Folded, this tail lies forward along a toy car's rear deck. When the car rears up into a dinosaur, the tail swings 91° against the deck.

Datum: the tail's pivot on the middle plane; x forward, z up, y left. A 2 mm steel pin passes through two ears of the deck, with inner faces at y ±10.6. The pin is free in the ears and must turn with the tail.

The drive comes from a lever on the pin, between y 3.75 and 7.15. A 12 N spring pushes it to the left, and its left face has a 90° groove, upright when folded and 0.6 mm deep. The tail must engage that groove and let it jump out when forced. The spring's other end needs a seat at y -7.15. A 3 mm peg turns the lever. It reaches in from the left as far as y 1.75, its axis keeps at least 4.6 mm from the pivot, and the tail must clear it even when forced.

The deck's top is at z -1.4 as far as x 48, then falls to z -7.6 at x 59. A slot in it, from x -8.1 to 10.5 and y ±10.5, takes the tail's root and the lever. A fairing right behind the slot rises to z 4.9 and stops the raised tail. Spoiler stays stand at y ±22.6, and the head begins at x 80. The twist load is 0.34 N m. 200,000 a year.

The tail is a hollow ABS moulding, open below, with a 1.8 mm wall. Its lower edge lies 0.3 mm above the deck's flat top and bends down beyond it, and it ends at x 74, short of the head.

Two cheeks at the root, from 7.15 to 9.7 mm each side, fit between the ears. Each has a 5.2 mm boss with a 1.98 mm hole that grips the pin, so the pin turns with the tail.

The left cheek carries an upright ridge, 0.6 mm high with 90° flanks, that fits the lever's groove. The spring holds them together, and a forced tail rides out over the flanks and drops in again later. The right cheek's inner face seats the spring. The root is open behind the pin so that the lever and its peg can keep turning while the tail is held.

A cross wall at x 43 stiffens the open shell. Three short stubs on each flank, styled as exhaust pipes, stay well inside the spoiler stays.

CAD program (CadQuery, mm):

```python
"""Tail. x = 0 is the car's rear axle and z = 0 the floor, so the pivot, the brief's datum, lies at x = -3, z = 78.6."""

import math
import cadquery as cq

DRAFT = 0.8
GRIP = 0.01
SHAFT_D = 2
TAIL_PIVOT = (-3, 78.6)
TAIL = [(-16, 82.6, 9.4), (-5, 85.7, 9.9), (6, 87.2, 10.3), (17, 87.3, 10.5), (28, 86.2, 10.5), (39, 83.8, 10.3), (50, 80.4, 10), (61, 76, 9.4), (72, 70.6, 8.4)]  # x, top, half width
TAIL_EDGE = [(-50, 77.5), (46, 77.5), (51, 76.3), (58, 73), (63, 69.4), (72, 68.2), (110, 68.2)]
TAIL_WALL = 1.8
TAIL_CHEEK_Y = (7.15, 9.7)
TAIL_BOSS_D = 5.2
TAIL_FORK_Y = (3.75, 7.15)
TAIL_RIDGE = 0.6
PIPES, PIPE_D, PIPE_Z, PIPE_SWEEP = (11, 19, 27), 5.2, 80.3, 55
TAIL_SEAMS, TAIL_PAD, TAIL_BULKHEAD = [(13.5, 9.1), (44, 12)], (59, 68, 3.6), 40  # x and half width of each seam; the pad near the tip; x of the cross wall
PIPE_ROW = (6.5, 35, 9.9)  # from x to x the flank is cut upright under the stubs, at this y
FAR = 150


def rim(points, radii):
    """A closed wire through the points, its corners rounded as far as the sides allow."""
    n = len(points)
    ways = [((points[i - 1] - p).normalized(), (points[(i + 1) % n] - p).normalized()) for i, p in enumerate(points)]
    halves = [math.acos(max(-1, min(1, u.dot(v)))) / 2 for u, v in ways]
    wanted = [r / math.tan(h) for r, h in zip(radii, halves)]
    room = [min(1, 0.95 * (points[(i + 1) % n] - p).Length / (wanted[i] + wanted[(i + 1) % n] or 1e-9)) for i, p in enumerate(points)]
    cuts = [t * min(room[i - 1], room[i]) for i, t in enumerate(wanted)]
    edges = []
    for i, (p, (u, v), h, t) in enumerate(zip(points, ways, halves, cuts)):
        if t:
            middle = p + (u + v).normalized() * (t * (1 - math.sin(h)) / math.cos(h))
            edges.append(cq.Edge.makeThreePointArc(p + u * t, middle, p + v * t))
        k = (i + 1) % n
        edges.append(cq.Edge.makeLine(p + v * t, points[k] + ways[k][0] * cuts[k]))
    return cq.Wire.assembleEdges(edges)


def radii(outline):
    return [p[2] if len(p) > 2 else 0 for p in outline]


def flat(outline, z=0.0):
    """An outline of (x, y, corner radius) at height z."""
    return rim([cq.Vector(p[0], p[1], z) for p in outline], radii(outline))


def station(outline, x):
    """An outline of (y, z, corner radius) across x."""
    return rim([cq.Vector(x, p[0], p[1]) for p in outline], radii(outline))


def inset(outline, by):
    """The outline with each side moved inward."""
    spots = [complex(*p[:2]) for p in outline]
    turn = math.copysign(1, sum((a.conjugate() * b).imag for a, b in zip(spots, spots[1:] + spots[:1])))
    moved = []
    for i, (p, r) in enumerate(zip(spots, radii(outline))):
        u, v = p - spots[i - 1], spots[(i + 1) % len(spots)] - p
        u, v = u / abs(u), v / abs(v)
        bend = u.conjugate() * v
        q = p + 1j * turn * by * (u + v) / (1 + bend.real)
        moved.append((q.real, q.imag, r and max(r - by * math.copysign(1, bend.imag * turn), 0.2)))
    return moved


def both(half):
    """An outline that is symmetric about y = 0, from its left half."""
    return [*half, *((p[0], -p[1], *p[2:]) for p in half[::-1])]


def oblong(x0, x1, y0, y1, r=0.0):
    return [(x0, y0, r), (x1, y0, r), (x1, y1, r), (x0, y1, r)]


def around(at, length, width, r=0.0):
    return oblong(at[0] - length / 2, at[0] + length / 2, at[1] - width / 2, at[1] + width / 2, r)


def gripping(d):
    """The hole into which a pin is pressed."""
    return d * (1 - GRIP)


def lean(height, draft=DRAFT):
    return abs(height) * math.tan(math.radians(draft))


def prism(outline, z0, z1, draft=DRAFT):
    """The outline at z0, narrowing by the draft toward z1."""
    wires = [flat(outline, z0), flat(inset(outline, lean(z1 - z0, draft)), z1)]
    return cq.Workplane(obj=cq.Solid.makeLoft(wires, True))


def block(x0, x1, y0, y1, z0, z1):
    corner = (min(x0, x1), min(y0, y1), min(z0, z1))
    return cq.Workplane("XY", origin=corner).box(abs(x1 - x0), abs(y1 - y0), abs(z1 - z0), centered=False)


def cross_pin(at, d, y0, y1):
    return cq.Workplane("XZ", origin=(at[0], y0, at[1])).circle(d / 2).extrude(y0 - y1)


def across(profile):
    """A profile of (x, z), drawn along y."""
    return cq.Workplane("XZ", origin=(0, FAR, 0)).polyline(profile).close().extrude(2 * FAR)


def under(line):
    """All that lies under a line of (x, z)."""
    return across([*line, (line[-1][0], -FAR), (line[0][0], -FAR)])


def flowing(stations, wall=0.0):
    """A smooth solid through (x, outline) stations; with a wall, the room inside it."""
    return cq.Workplane(obj=cq.Solid.makeLoft([station(inset(o, wall), x) for x, o in stations]))


def arched(half, apex):
    """A section that is symmetric about y = 0 and closed by one arc under the apex."""
    return [*half, (0, apex, 200), *((-p[0], *p[1:]) for p in half[::-1])]


def tail_spine(wall=0.0):
    spine = flowing([(x, arched([(half + 0.12 * (top - 60) - 1.2, 58), (half - 1.2, top - 1.6, 2.4)], top + 1.2)) for x, top, half in TAIL], wall)
    ends = inset(both([(-14.8, 16, 1), (58, 16, 1), (71, 6.5, 3)]), wall)
    return spine.intersect(prism(ends, 62, 92, 2))


def pipe_places():
    """Places on the three stubs of each flank, 2 mm in from the outer end; y runs along a stub, into the tail."""
    return [cq.Location((x, side * 14.3, PIPE_Z), (0, 0, 1), side * -PIPE_SWEEP - 90) for x in PIPES for side in (1, -1)]


def tail_ridge():
    """A ridge of 90 degrees down the tail's left cheek, over the pin"""
    x, y, half = TAIL_PIVOT[0], TAIL_CHEEK_Y[0], TAIL_RIDGE + 0.15
    profile = [(x - half - 0.3, y + 0.3), (x + half + 0.3, y + 0.3), (x + 0.15, y + 0.15 - half), (x - 0.15, y + 0.15 - half)]
    return cq.Workplane("XY", origin=(0, 0, 65)).polyline(profile).close().extrude(25)


(x, z), (inside, outside) = TAIL_PIVOT, TAIL_CHEEK_Y
stub = cq.Workplane("XZ", origin=(0, -2, 0)).circle(PIPE_D / 2).extrude(-12).faces("<Y").edges().fillet(1)
slot = prism(oblong(-1, 1, 0, 9, 0.9), -4, 0.9)

pad = prism(oblong(*TAIL_PAD[:2], -TAIL_PAD[2], TAIL_PAD[2], 1), 70, 80, 3).intersect(tail_spine(-0.7))
tail = tail_spine().union(pad).cut(under(TAIL_EDGE))
for side in (1, -1):
    tail = tail.cut(block(PIPE_ROW[0], PIPE_ROW[1], side * PIPE_ROW[2], side * 20, 70, PIPE_Z))
for place in pipe_places():
    tail = tail.union(cq.Workplane(obj=stub.val().moved(place)))
tail = tail.cut(tail_spine(TAIL_WALL))
for place in pipe_places():
    tail = tail.cut(cq.Workplane(obj=slot.val().moved(place)))

# cheeks that take the pin, the ridge by which the lever drives, and an open root that clears lever and peg at any angle
core = tail_spine(0.5)
for side in (1, -1):
    cheek = block(-16, x + 3.5, side * inside, side * 13, TAIL_EDGE[0][1], 87)
    tail = tail.union(cheek.intersect(core))
    tail = tail.union(cross_pin(TAIL_PIVOT, TAIL_BOSS_D, side * inside, side * outside))
tail = tail.union(tail_ridge().intersect(core).cut(under([(-20, z), (20, z)])))
tail = tail.union(tail_ridge().intersect(cross_pin(TAIL_PIVOT, TAIL_BOSS_D, 0, 9)))
root = x - TAIL_BOSS_D / 2
tail = (
    tail.cut(across([(-30, 70), (root - 0.05, 70), (root - 0.05, z), (root + 0.1, 90), (-30, 90)]))
    .cut(block(-20, x - 0.4, TAIL_FORK_Y[0] - 1, inside, 80, 90))
    .cut(cross_pin(TAIL_PIVOT, gripping(SHAFT_D), -12, 12))
)

bulkhead = prism(around((TAIL_BULKHEAD, 0), 1.3, 24), 87, TAIL_EDGE[0][1] + 0.2)
tail = tail.union(bulkhead.intersect(tail_spine(TAIL_WALL / 2)))
for at, half in TAIL_SEAMS:
    tail = tail.cut(block(at, at + 1, -half, half, 70, 90).cut(tail_spine(0.3)))

result = tail
```
